On the shoulder of a palletizing robot, one part must join a servo motor to a cycloidal reducer, close the reducer's grease room and clamp its case to a steel plate. Take the outer face of the case's flange as datum. That flange is 222 mm across and 18 thick, with sixteen M8 screws on 204 mm; beyond it the case goes on for 18 mm at 190 across, with an O-ring. The motor's face is 62 mm out: frame 130 mm square, spigot 110 mm and 5 high, four M8 on 145. A 38 mm rotating collar passes through and needs a 55 x 7 lip seal. The case must not slip at 3,920 Nm. Grease is pumped in and air let out from outside. 200 a year.

Friction has to hold the case. Sixteen screws at 24 kN, with a coefficient of 0.15 on a 102 mm radius, give 5,900 Nm against 3,920. Under bare M8 heads aluminium would be crushed, so the counterbores are 17 wide for hardened washers of 16, which press with 175 MPa.

6061-T6 keeps the overhung part light. It is round, so it is turned, then drilled and tapped. A 190 bore fits over the case and its O-ring, and a skirt of 232 covers 12 mm of the case's flange. The nose narrows to 176 towards the motor, which leaves the screw heads open to a key.

The web behind the motor is 19 thick. The motor's M8 holes, 16.75 deep with their drill points' run-out, end inside it, so no grease gets out along the threads. Only the shaft's opening and two M6 nipple holes go through, one above the other, so that one fills while the other vents.

CAD program (build123d, mm):

```python
"""Near motor flange. Z = 0 is the skirt's open end; the datum, the outer face of the case's flange, is at z = 12, and the motor's face at z = 74."""

from math import cos, radians, sin
from build123d import *

PITCH = {3: 0.5, 4: 0.7, 5: 0.8, 6: 1, 8: 1.25, 10: 1.5, 12: 1.75}
CLEAR = {3: 3.4, 4: 4.5, 5: 5.5, 6: 6.6, 8: 9, 10: 11, 12: 13.5}
LEAD = 0.5
CHEEK_Y = 97
CHEEK_T = 20
SPOT_FACE = 1
CHEEK_OUT = CHEEK_Y + CHEEK_T
RV_SEAT_Y = CHEEK_OUT - SPOT_FACE
RV_D = 222
RV_SEAT = 190
RV_PCD = 204
RV_FLANGE_T = 18
FLANGE_D, FLANGE_Y, FLANGE_T, FLANGE_NOSE, FLANGE_WEB, NIPPLE_R = 232, 122, 44, 176, 19, 75
FLANGE_WASHER, FLANGE_SINK, FLANGE_SUNK = (8.4, 16, 1.6), 17, 9  # ISO 7089; the counterbore, and the depth of the head's underside
MOTOR_Y = (196, 172)  # from the robot's middle plane to the motor's face, on either side of the shoulder; this part takes the first
BIG = (130, 110, 5, 145, 8, 14, 134, 28, 22, 55, 8, 6)


def polar(at, reach, angle):
    return (at[0] + reach * cos(radians(angle)), at[1] + reach * sin(radians(angle)))


def circle_of(count, across, start=0):
    return [polar((0, 0), across / 2, start + 360 * k / count) for k in range(count)]


O = (0, 0)
RV_SCREWS = circle_of(16, RV_PCD, 11.25)
NEAR_NIPPLES = circle_of(2, 2 * NIPPLE_R, 90)
HANGING = (Align.CENTER, Align.CENTER, Align.MAX)


def half_section(*points, edge=LEAD):
    """A turned piece's half section from (diameter, z), anticlockwise; its outside corners are chamfered."""
    points, out = [Vector(d / 2, 0, z) for d, z in points], []
    for before, here, after in zip(points[-1:] + points, points, points[1:] + points[:1]):
        come, go = (here - before).normalized(), (after - here).normalized()
        sharp = edge and here.X and come.X * go.Z - come.Z * go.X > 0.99 and min((here - before).length, (after - here).length) > 2 * edge
        out += [here - come * edge, here + go * edge] if sharp else [here]
    return Face(Wire.make_polygon(out))


def drill(places, z, d, depth, lead=0, side=1, on=Plane.XY):
    """Holes from the face at height z: downward, or upward with side = -1."""
    with Locations(*[on.location * Location((x, y, z), (0 if side > 0 else 180, 0, 0)) for x, y in places]):
        Cylinder(d / 2, depth, align=HANGING, mode=Mode.SUBTRACT)
        if lead:
            Cone(d / 2, d / 2 + lead, lead, align=HANGING, mode=Mode.SUBTRACT)


def tap_blind(places, z, size, depth, side=1, on=Plane.XY):
    drill(places, z, size, depth, side=side, on=on)
    drill(places, z, size - PITCH[size], depth + 3 * PITCH[size], side=side, on=on)


def motor_screws(servo, at=O):
    return [(at[0] + x, at[1] + y) for x, y in circle_of(4, servo[3], 45)]


motor_y = MOTOR_Y[0]
nipples = NEAR_NIPPLES

seat, top = RV_SEAT_Y + RV_FLANGE_T - FLANGE_Y, motor_y - FLANGE_Y
hollow = dict.fromkeys([(44, top - FLANGE_WEB), (160, top - FLANGE_WEB), (160, seat + 19), (RV_SEAT, seat + 19)])
with BuildPart() as p:
    revolve(half_section((RV_D + 1, 0), (FLANGE_D, 0), (FLANGE_D, FLANGE_T), (FLANGE_NOSE, FLANGE_T), (FLANGE_NOSE, top), (BIG[1], top), (BIG[1], top - 6), (55, top - 6), (55, top - 15),
                         (44, top - 15), *hollow, (RV_SEAT, seat), (RV_D + 1, seat)), Axis.Z)
    drill(RV_SCREWS, FLANGE_T, CLEAR[8], FLANGE_T - seat)
    drill(RV_SCREWS, FLANGE_T, FLANGE_SINK, FLANGE_SUNK + FLANGE_WASHER[2])
    tap_blind(motor_screws(BIG), top, 8, 13)
    drill(nipples, top, 6, FLANGE_WEB)

result = p.part
```
